Design the floor of a small robot arm's round base. It closes the shell, carries three posts and the circuit board, and takes the screws that hold the arm to a bench. The underside is the datum; angles are seen from above, with the front at -90°.

- **Shell:** bore 69 mm, outside 75 mm, lower edge at 0.6 mm, with a 0.3 mm chamfer at the bore. A notch at the front, 13 mm wide with 1.6 mm corners, reaches 36.2 mm from the axis and must set the shell's angle.
- **Posts:** 7 mm across, tapped M3, feet at 4 mm, 30.5 mm from the axis at -115°, 5° and 125°.
- **Board:** underside at 1.2 mm; M1.6 nuts at 20.4 mm radius, at -73°, 47° and 167°. Round each post it leaves at least a bay from 26.3 mm outward, reaching 12.5 mm clockwise and 5 mm anticlockwise of the post's radial line.
- **Bench:** three M4 screws from below, positions free.

The arm tips with up to 0.35 N m, and weight low down is welcome. Dry rooms; 200 a year.

The plate has to locate, carry and weigh, so I make it of mild steel, milled from a laser-cut blank of 4 mm plate.

A 74 mm lip, 0.6 mm thick, carries the shell. Above it a 68.9 mm disc fits the bore with 0.1 mm of play. The bore's chamfer leaves the 1 mm floor only 0.1 mm of height there, so it is the taller pads by the posts, cut to the same circle, that centre the shell. A 12.9 mm tongue fills the notch. Round reliefs beside the tongue let the cutter into the corners.

Only the bays by the posts keep the full 4 mm. These pads carry the posts and give the M4 threads nearly six turns, at 31.2 mm radius and 7.5 mm from each post's centre. They also leave about 2.2 mm of steel under the countersunk M3 heads.

Elsewhere the floor is 1 mm thick, which leaves 0.2 mm under the board. Three 5 mm bosses rise to 1.2 mm to support it at its screws. All screw heads are sunk, so the plate lies flat on the bench.

The model, in OpenSCAD:

```openscad
// Bottom plate.

$fn = 192;
eps = 0.01;

BASE_D = 75;
SHELL_BORE = 69;
SLIP = 0.1;  // play on the diameter of a pilot
LIP_D = 74;
LIP_H = 0.6;
FLOOR_T = 1;
TENDON_ANGLES = [-90, 30, 150];  // front, right and left; the posts and screws are set out from these
BOARD_Z = 1.2;
KEYWAY_W = 13;
KEYWAY_Y = -36.2;
KEYWAY_R = 1.6;
RELIEF_D = 3.2;  // lets the cutter into the corners beside the key
RELIEF_Y = -33.4;
SERVO_SKEW = 25;  // the posts and the M4 threads are turned this far clockwise from those angles
POST_R = 30.5;
PAD_H = 4;
PAD_IN = 26.8;
PAD_SPAN = [-12, 4.5];
PAD_R = 1;
MOUNT_AT = [30.3, -7.5];  // three M4 threads: it stands alone, but is bolted down for 200 g at full reach
BOARD_SCREW_R = 20.4;
BOARD_SCREW_ANGLE = 17;
BOSS_D = 5;
CLEARANCE = [[1.6, 1.8], [2, 2.2], [2.5, 2.7], [3, 3.2]];
function sink_d(d) = round(224 * d) / 100;  // ISO 10642

module turned(angle, at) {
    for (a = TENDON_ANGLES)
        rotate(a + angle) translate(at) children();
}

module at_posts() turned(-SERVO_SKEW, [POST_R, 0]) children();
module at_mounts() turned(-SERVO_SKEW, MOUNT_AT) children();
module at_board_screws() turned(BOARD_SCREW_ANGLE, [BOARD_SCREW_R, 0]) children();

module keyway_plan(play = 0) {
    w = KEYWAY_W - 2 * play;
    r = KEYWAY_R - play;
    translate([-w / 2, KEYWAY_Y + play])
        offset(r = r) offset(delta = -r)
            square([w, 8]);
}

// The three pads of the bottom plate, which centre the shell and carry the posts.
module pad_plan() {
    offset(r = PAD_R) offset(delta = -PAD_R)
        intersection() {
            turned(-SERVO_SKEW, [PAD_IN, PAD_SPAN[0]])
                square([BASE_D / 2 - PAD_IN, PAD_SPAN[1] - PAD_SPAN[0]]);
            circle(d = SHELL_BORE - SLIP);
        }
}

module floor_plan() {
    difference() {
        union() {
            circle(d = SHELL_BORE - SLIP);
            keyway_plan(SLIP / 2);
        }
        for (side = [1, -1])
            translate([side * (KEYWAY_W - SLIP + RELIEF_D) / 2, RELIEF_Y])
                circle(d = RELIEF_D);
    }
}

// Clearance hole for a countersunk screw, with its head at the underside.
module screw_hole(size) {
    sink_r = sink_d(size) / 2;
    translate([0, 0, -eps]) {
        cylinder(h = PAD_H + 2 * eps, d = lookup(size, CLEARANCE));
        cylinder(h = sink_r + eps, r1 = sink_r + eps, r2 = 0);
    }
}

difference() {
    union() {
        cylinder(h = LIP_H, d = LIP_D);
        linear_extrude(FLOOR_T) floor_plan();
        linear_extrude(PAD_H) pad_plan();
        at_board_screws() cylinder(h = BOARD_Z, d = BOSS_D);
    }
    at_mounts() translate([0, 0, -eps]) cylinder(h = PAD_H + 2 * eps, d = 4);
    at_posts() screw_hole(3);
    at_board_screws() screw_hole(1.6);
}
```
